Two of these stand on the table of a rebar bender, one on each side of the bending disc. They hold the loose pins that stop the tail of the bar while it is bent.

Measure from the table's top and from the part's middle. Pins have 39.8 mm shanks, 50 mm long, and stand on the table. They must fit at ±56, ±116 and ±176 mm along the part; a backstop bears on two neighbours 60 mm apart. The working face is level with the disc, 50 mm up, and bars slide over it. The table has 13.5 mm holes at 0 and ±209 mm, 20 mm either side of the middle line. Toward the disc, stay within 40 mm of that line.

The worst push of the bar itself on one pin is 22 kN lengthwise, 20 mm above the working face. A backstop that holds ribbed 24 mm bar gives its pins up to 65 kN, mostly crosswise, 12.5 mm above the face. Pins are changed by hand, in rain and falling mill scale. Yearly need: 1,200.

Six sockets in a row suit a solid bar. I take bright flat C45, 70 × 50 mm, sawn to 450 mm and milled; its sides need no cutting. For the backstop's push this steel proves too weak, as the sums below show.

The sockets are 40 mm through holes, 0.2 mm larger than the shanks, so that pins go in by hand. Beside each socket 15 mm of steel remains: 22,000 / (2 × 15 × 42) = 17 MPa. The push acts 41 mm above the middle of this section, and bends it by at most 6 × 22,000 × 41 / (2 × 15 × 42²) = 102 MPa more. The pin also tilts, and presses hardest at the socket's mouth: (22,000 / 42 + 6 × 22,000 × 41 / 42²) / 40 = 90 MPa. C45 takes that without hardening.

The backstop's 65 kN presses the mouth harder: (65,000 / 42 + 6 × 65,000 × 33.5 / 42²) / 40 = 224 MPa. This pressure fades out 25 mm down, and adds up to 114 kN on the 15 mm side wall. Held at both ends of the 40 mm hole, the wall bends in its middle with 114,000 × 40 / 24 / (25 × 15² / 6) = 203 MPa on average. At the mouth the pressure is twice its average, and the bending up to 2 × 203 = 406 MPa. At the outer sockets one end of the wall hangs on the 6.6 mm of steel beside a screw's counterbore, 20 mm deep. Half the load pulls there with up to 57,000 / (6.6 × 20) = 432 MPa.

Bright C45 is sure of little more than 300 MPa, so the bar as drawn misses this need. It must be made of 42CrMo4, quenched and tempered, which yields above 650 MPa at this size. Its shape can stay.

Scale would soon fill blind sockets. The bar therefore stands on three feet, one in the middle and one at each end, with 8 mm of air between them through which scale falls out.

Six M12 screws hold it down. Their counterbores are 20 mm deep, which leaves the 12 mm heads 8 mm below the face, clear of the sliding bar.

The model, in OpenSCAD:

```openscad
// Socket bar. Stands on three feet, so that scale falls out of its sockets.

$fn = 96;
eps = 0.01;

CLEAR_12 = 13.5;  // ISO 273
WORK_HEIGHT = 50;  // top of disc and bars over the table
SOCKET_D = 40;
SOCKET_EDGE = 0.5;
BAR_W = 70;
BAR_L = 450;
BAR_SOCKETS = [for (side = [-1, 1], y = [56, 116, 176]) side * y];
BAR_SCREWS = [for (x = [-20, 20], y = [-209, 0, 209]) [x, y]];
BAR_RELIEF = 8;
BAR_END_FOOT = 34;
BAR_MID_FOOT = 42;
BAR_SPAN = BAR_L / 2 - BAR_END_FOOT - BAR_MID_FOOT / 2;
BAR_COUNTERBORE_D = 24;
BAR_COUNTERBORE = 20;

module block(w, l, h) {
    translate([-w / 2, -l / 2, 0])
        cube([w, l, h]);
}

module body() {
    hull() {
        block(BAR_W, BAR_L, WORK_HEIGHT - SOCKET_EDGE);
        block(BAR_W - 2 * SOCKET_EDGE, BAR_L - 2 * SOCKET_EDGE, WORK_HEIGHT);
    }
}

module relief() {
    translate([0, 0, -eps])
        block(BAR_W + 2 * eps, BAR_SPAN, BAR_RELIEF + eps);
}

module socket() {
    translate([0, 0, -eps])
        cylinder(d = SOCKET_D, h = WORK_HEIGHT + 2 * eps);
    translate([0, 0, WORK_HEIGHT - SOCKET_EDGE])
        cylinder(r1 = SOCKET_D / 2, r2 = SOCKET_D / 2 + SOCKET_EDGE + eps, h = SOCKET_EDGE + eps);
}

module screw_hole() {
    translate([0, 0, -eps])
        cylinder(d = CLEAR_12, h = WORK_HEIGHT + 2 * eps);
    translate([0, 0, WORK_HEIGHT - BAR_COUNTERBORE])
        cylinder(d = BAR_COUNTERBORE_D, h = BAR_COUNTERBORE + eps);
}

difference() {
    body();
    for (side = [-1, 1])
        translate([0, side * (BAR_MID_FOOT + BAR_SPAN) / 2, 0])
            relief();
    for (y = BAR_SOCKETS)
        translate([0, y, 0])
            socket();
    for (p = BAR_SCREWS)
        translate(p)
            screw_hole();
}
```
